Five identical spacers hold a robot's 5 mm top plate parallel to its 10 mm bottom plate, with 137 mm between the facing surfaces. From the centre of the plates, four stand at 182 mm to the side and 122 mm to front or rear, and the fifth is on the centre line, 154 mm forward, where it passes through a 15 mm hole in a beam. When the robot is lifted by its body, one spacer may be pulled with 225 N; a shove adds about 20 N sideways. The robot works indoors, and both plates must come off for repair. Yearly need: 5,000.

The length matters and the load hardly does. A plain 14 mm rod of 6061-T6 is faced to 137 mm on a lathe and tapped M6 at both ends. It passes the 15 mm hole with 0.5 mm all round, so one part serves all five places.

Round the thread the wall is 4 mm. That section has 126 mm², so 225 N is under 2 MPa. A side force of 20 N bends a rod held at both ends by about 1.4 N m, or 5 MPa.

The threads are 16 mm deep, so screws of ordinary length hold either plate, and each plate can come off while the other keeps its spacers. The ends have 0.5 mm chamfers, so no burr lifts a plate off its seat.

CAD program (CadQuery, mm):

```python
"""Standoff."""

import cadquery as cq

bumper_z = 24
bottom_z = bumper_z
bottom_t = 10
bottom_top = bottom_z + bottom_t
base_plate_z = 171
standoff_d, standoff_length = 14, base_plate_z - bottom_top
end_thread, end_thread_depth = 6, 16
d = standoff_d
length = standoff_length

rod = (
    cq.Workplane("XY")
    .circle(d / 2)
    .extrude(length)
    .edges("%CIRCLE")
    .chamfer(0.5)
    .faces(">Z")
    .workplane()
    .hole(end_thread, end_thread_depth)
    .faces("<Z")
    .workplane()
    .hole(end_thread, end_thread_depth)
)

result = rod
```
